The front bumper of a round cleaning robot is a half ring that slides 3 mm rearward when struck and sways 1.8 mm sideways. This part closes its lower edge on the left and ends its travel both ways.

Datum: robot's middle on the floor; x left, y rearward, z up.

- Bumper: lower edge at z 19.8, outer radius 158.5. Bosses for 2.2 mm screws at radius 154.3, at 8, 33, 56 and 79 degrees from the front.
- Chassis rim: radius 145.5.
- Chassis slot for the forward stop: y -20.5 to -11.2, outward from x 148.75 in front and 146.95 behind, z 20 to 22.4.
- Fixed obstacles: sensor seats 27.4 x 11.2 at radius 145.4 (0 degrees) and 147.5 (70.5 degrees); a 29 mm ring at (102.5, -88).
- The chassis widens behind the line (140, -8.9) to (170, 4.6).
- A matching part, the mirror image of this one, starts at x -0.35.
- Knock: 3 kg at 0.26 m/s. Spring on this side: 0.9 N forward.
- 50,000 a year.

The knock carries 0.5 x 3 kg x 0.26² = 0.10 J. I let the strip's inner edge take it: at radius 148.5 it meets the 145.5 mm rim after 3 mm, on a broad curve and not on one small lug.

The forward stop is a peg of 3 x 6 mm, 2.5 mm high. Its front end rests against the slot at y -20.5 and holds the 0.9 N of the spring.

Notches follow the sensor seats and the ring through travel and sway. At the side sensor less than 2 mm of the strip's width remains. A bead 1 mm wide and 0.5 mm high follows the inner edge and the notches.

The rear end clears a straight knock and a full one from the side. Travel with sway needs 3 + 1.8 x 0.45 = 3.8 mm ahead of the line where the chassis widens; with 3.5 mm, enough for a straight knock, the end would strike the chassis 0.3 mm early. I cut it along the line (140, -13.2) to (170, 0.3), which lies 4.3 mm ahead and leaves 0.5 mm.

The strip is 3 mm thick. Screw heads sink 1.6 mm, which leaves 1.4 mm under them. It is moulded in ABS, which takes knocks and forms peg, notches and sunk holes in one shot.

The part in build123d (millimetres):

```python
"""Left strip."""

import math
from build123d import *

DRAFT = 0.6
CLEAR = 2.5
SINK = 4.7
FRONT_R = 145.5
BUMPER_R = 158.5
BUMPER_LOW = 19.8
BUMPER_TRAVEL = 3
STRIP_R = FRONT_R + BUMPER_TRAVEL  # a knock ends with the strips on the rim of the chassis
STRIP_T = 3
STRIP_GAP = 0.7
STRIP_SCREW_R = 154.3
STRIP_SCREW_ANGLES = (8, 33, 56, 79)
STRIP_BEAD = (1, 0.5)  # along the inner edge
PEG, PEG_SIZE, TAB_Z = (150.3, -17.5), (3, 6), 22.4  # the strip's peg runs in a slot of the chassis
BUMPER_SWAY = 1.8  # a knock from the side moves it so far, and the slot's flank turns that into travel of the struck end
DROP_PLACES = ((0, 145.4), (70.5, 147.5), (-70.5, 147.5))
DROP_SIZE = (24.8, 8.6)
BRUSH = (102.5, -88)
BRUSH_RING_D = 29


def polar(centre, r, angle):
    return centre[0] + r * math.cos(math.radians(angle)), centre[1] + r * math.sin(math.radians(angle))


def on_rim(r, angle):
    """A point so many degrees from the front, toward the left."""
    return polar((0, 0), r, angle - 90)


STRIP_SCREWS = [on_rim(STRIP_SCREW_R, a) for a in STRIP_SCREW_ANGLES]


def rect(x0, x1, y0, y1, r=0):
    with BuildSketch() as sk, Locations(((x0 + x1) / 2, (y0 + y1) / 2)):
        RectangleRounded(abs(x1 - x0), abs(y1 - y0), r) if r else Rectangle(abs(x1 - x0), abs(y1 - y0))
    return sk.sketch


def slab(at, w, h, r=0, angle=0):
    return Pos(at[0], at[1]) * Rot(0, 0, angle) * rect(-w / 2, w / 2, -h / 2, h / 2, r)


def discs(points, d):
    with BuildSketch() as sk, Locations(*[p[:2] for p in points]):
        Circle(d / 2)
    return sk.sketch


def disc(d, at=(0, 0)):
    return discs([at], d)


def outline(points):
    """A polygon; a third number rounds that corner."""
    turn = sum(a[0] * b[1] - a[1] * b[0] for a, b in zip(points, [*points[1:], points[0]]))
    with BuildSketch() as sk:
        Polygon(*[p[:2] for p in (points if turn > 0 else points[::-1])], align=None)
        for x, y, r in (p for p in points if len(p) > 2):
            fillet(sk.vertices().sort_by_distance((x, y, 0))[0], r)
    return sk.sketch


def prisms(sketches, z0, z1, draft=DRAFT, on=Plane.XY):
    """Each face extruded from height z0, where it has its size, to z1, narrowing by the draft."""
    way, solids = on.z_dir * math.copysign(1, z1 - z0), []
    for sketch in sketches if isinstance(sketches, list) else [sketches]:
        for face in sketch.faces():
            solid = Solid.extrude(on.offset(z0) * face, way * abs(z1 - z0))
            walls = [f for f in solid.faces() if abs(f.normal_at().dot(way)) < 0.5]
            solids.append(solid.draft(walls, Plane(on.offset(z0).origin, z_dir=way), draft) if draft else solid)
    return solids


def pad(sketches, z0, z1, draft=DRAFT, on=Plane.XY):
    add(prisms(sketches, z0, z1, draft, on))


def pocket(sketches, z0, z1, draft=DRAFT, on=Plane.XY):
    add(prisms(sketches, z0, z1, draft, on), mode=Mode.SUBTRACT)


def holes(points, d, z0, z1, on=Plane.XY):
    pocket(discs(points, d), z0, z1, 0, on)


def turned(points, at=(0, 0), start=0, arc=360):
    """A profile of (radius, height) revolved about an upright axis."""
    return Pos(at[0], at[1]) * Rot(0, 0, start) * Solid.revolve(Plane.XZ * outline(points).face(), arc, Axis.Z)


def drop_seats(grow):
    return [slab(on_rim(r, a), DROP_SIZE[0] + 2 * grow, DROP_SIZE[1] + 2 * grow, 1 + grow, a) for a, r in DROP_PLACES]


def strip_notches(grow=0):
    """They clear the drop sensors and the brush over the bumper's travel and sway."""
    moves = [Pos(x, y) for x, y in ((0, 0), (0, -BUMPER_TRAVEL), (BUMPER_SWAY, -BUMPER_TRAVEL))]
    (front, side), ring = drop_seats(1.6 + grow)[:2], disc(BRUSH_RING_D + 0.8 + 2 * grow, BRUSH)
    return [moves[2] * front, moves[1] * front, (side + moves[1] * side + moves[2] * side) & disc(2 * (BUMPER_R + grow) - 4.8), *[move * ring for move in moves]]


low = BUMPER_LOW - STRIP_T
bead = (disc(2 * (STRIP_R + 0.3 + STRIP_BEAD[0])) + strip_notches(STRIP_BEAD[0])) & (disc(2 * BUMPER_R - 3.4) - disc(2 * STRIP_R + 0.6)) & rect(0, 170, -170, 0)
with BuildPart() as strip:
    add(turned([(STRIP_R, BUMPER_LOW), (STRIP_R + 0.3, low), (BUMPER_R - 1.2, low, 0.6), (BUMPER_R - 0.5, BUMPER_LOW)], start=-90, arc=90))
    pad(bead, low, low - STRIP_BEAD[1], 0)
    pocket([rect(-5, STRIP_GAP / 2, -165, -140), outline([(140, -13.2), (170, 0.3), (170, 10), (140, 10)]), *strip_notches()], BUMPER_LOW, low - 1, -DRAFT)  # the rear end clears the chassis through travel and sway
    pad(slab(PEG, *PEG_SIZE, 1.2), BUMPER_LOW, TAB_Z - 0.1, 0)
    holes(STRIP_SCREWS, SINK, low - 1, low + 1.6)
    holes(STRIP_SCREWS, CLEAR, low, BUMPER_LOW)

result = strip.part
```
